- Holds a hydrogen cylinder down into its saddle; two straps share the work.
- Datum: cylinder axis; x sideways, z up.
- Cylinder 210 mm across, with a pad of firm sponge rubber between, 10 mm wide and 150° round, 6 mm thick and 4.2 mm when squeezed. A like pad lies in the saddle.
- Feet land on flat plates at z = +12.5 mm, over M5 threads at x = ±122 mm.
- Neighbouring screw heads begin at x = ±145 mm.
- The hull's skin passes 113 mm above the axis.
- Cylinder, valve and gas weigh 6.5 kg; design for 5 g upward. Other parts hold it lengthwise.
- Removed in the workshop when the cylinder is changed.
- 200 a year.

There are only 113 mm under the skin and the padded cylinder already takes 109.2, so the strap has to be thin. I use 1.5 mm sheet, which leaves about 2 mm.

At 5 g the cylinder pulls with 320 N, or 80 N for each foot. The squeezed pad pushes as well, even at rest: I reckon 0.1 MPa for firm sponge, on 211 x 10 mm seen from above, so 211 N a strap or 105 N a foot. As the cylinder lifts, the saddle's pad eases as much as the strap's tightens, so only half of the 80 N comes on top: 145 N a foot. Pulled straight, the 20 x 1.5 mm band hardly notices. The foot is the weak place: 145 N acts about 9 mm from the edge of the screw's head, 1305 N mm on 7.5 mm³, or 174 MPa. 5052-H32, an alloy that also bends without cracking, typically yields at 193 MPa, but the sheet is only guaranteed to 160 MPa. So the foot as drawn misses the 5 g: it may stay bent. The sheet must be 2 mm thick: 1305 N mm on 13.3 mm³ is 98 MPa, and 1.8 mm is still free under the skin. The pad must then not push back with more than 0.18 MPa at 4.2 mm.

The blank is laser-cut, the feet are bent on the brake at 3 mm inside radius, and the arch is rolled to 109.2 mm. A 5 mm flat between arch and bend gives the brake something to hold. The arch wraps 158°, so it covers the pad. Feet end at x = ±134 mm, clear of the next screws.

The model, in OpenSCAD:

```openscad
// Cylinder strap.

$fn = 360;
eps = 0.01;

SIDES = [1, -1];
CLEAR_M5 = 5.5;  // ISO 273, medium

ARM_Z = 560;
FRAME_H = 70;
PLATE_T = 2.5;
FRAME_HIGH = ARM_Z + FRAME_H / 2;
DECK_Z = FRAME_HIGH + PLATE_T;
STRAP_SCREW_X = 122;
TANK_D = 210;
TANK_Z = 585;
PAD_T = 6;
PAD_SQUEEZE = 1.8;
STRAP_W = 20;
STRAP_T = 1.5;
STRAP_BEND_R = 3;
STRAP_FLAT = 5;
STRAP_END_X = 134;
SADDLE_R = TANK_D / 2 + PAD_T - PAD_SQUEEZE;
STRAP_FOOT_Z = DECK_Z - TANK_Z;
STRAP_REACH = SADDLE_R + STRAP_T + STRAP_BEND_R;
STRAP_RISE = atan2(STRAP_FLAT, STRAP_REACH)
    + asin((STRAP_FOOT_Z + STRAP_T + STRAP_BEND_R) / norm([STRAP_FLAT, STRAP_REACH]));
STRAP_BEND = polar(STRAP_REACH, STRAP_RISE) + polar(STRAP_FLAT, STRAP_RISE - 90);  // the centre of a foot's bend

function polar(radius, degrees) = radius * [cos(degrees), sin(degrees)];

function reversed(points) = [for (i = [len(points) - 1 : -1 : 0]) points[i]];

function arc(centre, radius, from, to) =
    let (steps = ceil($fn * abs(to - from) / 360))
    [for (i = [0 : steps]) centre + polar(radius, from + (to - from) * i / steps)];

// A foot's face, from its tip to the top of its bend
function foot(bend) = concat(
    [[STRAP_END_X, STRAP_BEND.y - bend]],
    arc(STRAP_BEND, bend, 270, 180 + STRAP_RISE)
);

// One face of the strap, from tip to tip
function face(radius, bend) = concat(
    foot(bend),
    arc([0, 0], radius, STRAP_RISE, 180 - STRAP_RISE),
    [for (p = reversed(foot(bend))) [-p.x, p.y]]
);

module strap() {
    difference() {
        rotate([90, 0, 0])
            linear_extrude(height = STRAP_W, center = true)
                polygon(concat(
                    face(SADDLE_R + STRAP_T, STRAP_BEND_R),
                    reversed(face(SADDLE_R, STRAP_BEND_R + STRAP_T))
                ));
        for (s = SIDES)
            translate([s * STRAP_SCREW_X, 0, STRAP_FOOT_Z - eps])
                cylinder(d = CLEAR_M5, h = STRAP_T + 2 * eps);
    }
}

strap();
```
